Please design the piece that ends an axis's travel on a palletizing robot when the control fails. It should be the only thing damaged, and a fitter must be able to replace it from outside with a hand key.

It stands in a casting, in a 24 mm bore 60 mm deep, with an M10 thread 21 mm deep below the floor. Measure heights from the bore's mouth. A bought polyurethane tube, 24 mm inside, 32 mm outside and 84 mm long, goes over it and must not slip off. A cast lug or arm strikes the tube sideways, at 22 mm height or more depending on the axis. Moving parts pass 96 mm above the mouth, and a hub turns 19 mm from the axis of the bore.

The worst blow is 500 J. The castings are safe up to 1 kN m at the mouth; below 0.7 kN m it would bend too easily. Three go into each robot, 900 a year.

This part has to bend, so I want a ductile steel with a known yield, not a strong one. S355 bar of this thickness has a yield of at least 345 MPa, so a 23.9 mm shank with an 8 mm hole (see the socket below) yields fully at 345 × (23.9³ - 8³) / 6 = 0.76 kN m or more, above the 0.7 kN m. But it hardens as it bends, toward its tensile strength of 470 to 630 MPa, and the moment climbs toward 1.03 to 1.38 kN m. S355 can therefore overload the castings, which are safe only up to 1 kN m.

So the pin is made of S275 bar whose certificate shows a yield of at least 325 MPa and a tensile strength of at most 450 MPa. It starts to give at 325 × (23.9³ - 8³) / 6 = 0.71 kN m or more, and ends at 450 × (23.9³ - 8³) / 6 = 0.99 kN m at most. A 500 J blow then bends it by 500 / 990 to 500 / 710 = 0.5 to 0.7 rad, about 29 to 40°, and it is thrown away.

The shank fills the 60 mm seat, which takes the bending. The M10 end, 18 mm long with a thread relief, only keeps the pin from coming out.

Above the seat the shank is 84 mm long, like the tube. A 32 mm head, 6 mm thick, holds the tube on; it is no wider than the tube, so it clears the hub by 3 mm, and its top at 90 mm clears what passes above. An 8 mm hexagon socket in the head takes the fitter's key, but the key turns out only a straight pin. Bent by 29° or more, the pin carries its head over 40 mm off the bore's axis, where it strikes the hub, 19 mm away, before it has made one turn. So the socket's 8 mm drilling goes on to 110 mm below the head's top, which is 20 mm below the mouth. The fitter saws the bent pin off at the mouth and turns the stub out by hand, with a screw extractor in that hole; the key alone will not do it. The brief asks for a hand key and no more, so the lead engineer has to say whether the saw and the extractor are acceptable. The whole pin is turned from bar, and the socket is broached.

The part in build123d (millimetres):

```python
"""Stop pin, of S275 bar with a certified yield of at least 325 MPa and tensile strength of at most 450 MPa."""

import math
from functools import cache
from typing import NamedTuple
from build123d import *

class Thread(NamedTuple):
    d: float
    pitch: float
    clear: float  # clearance hole
    head: float  # ISO 4762 head
    key: float

    @property
    def core(self):
        return round(self.d - self.pitch + 0.01, 1)


M10 = Thread(10, 1.5, 11, 16, 8)
STOP_D, STOP_SEAT, STOP_TIP = 24, 60, 18  # a steel pin that bends before its seat or a casting gives: shank, depth in its seat, M10 end
STOP_FREE = 84
STOP_HEAD = 6
STOP_SLEEVE_D = 32
STOP_SOCKET = (8, 6)
STOP_HOLE = 20  # the socket's drilling ends this far below the mouth: an extractor in it turns out the stub of a bent pin


def facing(z, x=0.0, y=0.0, up=1):
    """A face at height z that looks along +Z (up=1) or -Z (up=-1)."""
    return Plane((x, y, z), x_dir=(1, 0, 0), z_dir=(0, 0, up))


def broken(*points):
    """A turned profile through (r, z); a third number chamfers that corner."""
    line = []
    for before, (r, z, *edge), after in zip(points[-1:] + points, points, points[1:] + points):
        if not edge:
            line.append((r, z))
            continue
        for other in (before, after):
            run = math.hypot(other[0] - r, other[1] - z)
            line.append((r + (other[0] - r) * edge[0] / run, z + (other[1] - z) * edge[0] / run))
    return tuple(line)


def contour(points):
    """A closed outline through (x, y); a third number rounds that corner."""
    with BuildSketch() as outline:
        Polygon(*[p[:2] for p in points], align=None)
        for x, y, radius in (p for p in points if len(p) == 3):
            fillet(outline.vertices().sort_by_distance((x, y, 0))[0], radius)
    return outline.face()


@cache
def turned(points):
    """A body of revolution about Z."""
    with BuildPart() as body:
        revolve(Plane.XZ * contour(points), Axis.Z)
    return body.part


def drilled(d, deep):
    """A blind hole that ends in the drill's point."""
    add(turned(((0, 0), (d / 2, 0), (d / 2, -deep), (0, -deep - 0.3 * d))), mode=Mode.SUBTRACT)


STOP_SHANK, STOP_RELIEF = STOP_D - 0.1, (7.7, 3.15)


def stop_profile(free):
    end = free + STOP_HEAD
    return broken((0, -STOP_SEAT - STOP_TIP), (M10.d / 2, -STOP_SEAT - STOP_TIP, 1), (M10.d / 2, -STOP_SEAT - STOP_RELIEF[1]), (STOP_RELIEF[0] / 2, -STOP_SEAT - STOP_RELIEF[1]),
                  (STOP_RELIEF[0] / 2, -STOP_SEAT), (STOP_SHANK / 2, -STOP_SEAT, 1), (STOP_SHANK / 2, free), (STOP_SLEEVE_D / 2, free), (STOP_SLEEVE_D / 2, end, 1), (0, end))


free = STOP_FREE

with BuildPart() as pin:
    add(turned(stop_profile(free)))
    with Locations(facing(free + STOP_HEAD)):
        drilled(STOP_SOCKET[0], free + STOP_HEAD + STOP_HOLE)
    with BuildSketch(facing(free + STOP_HEAD)):
        RegularPolygon(STOP_SOCKET[0] / 2, 6, major_radius=False)
    extrude(amount=-STOP_SOCKET[1], mode=Mode.SUBTRACT)

result = pin.part
```
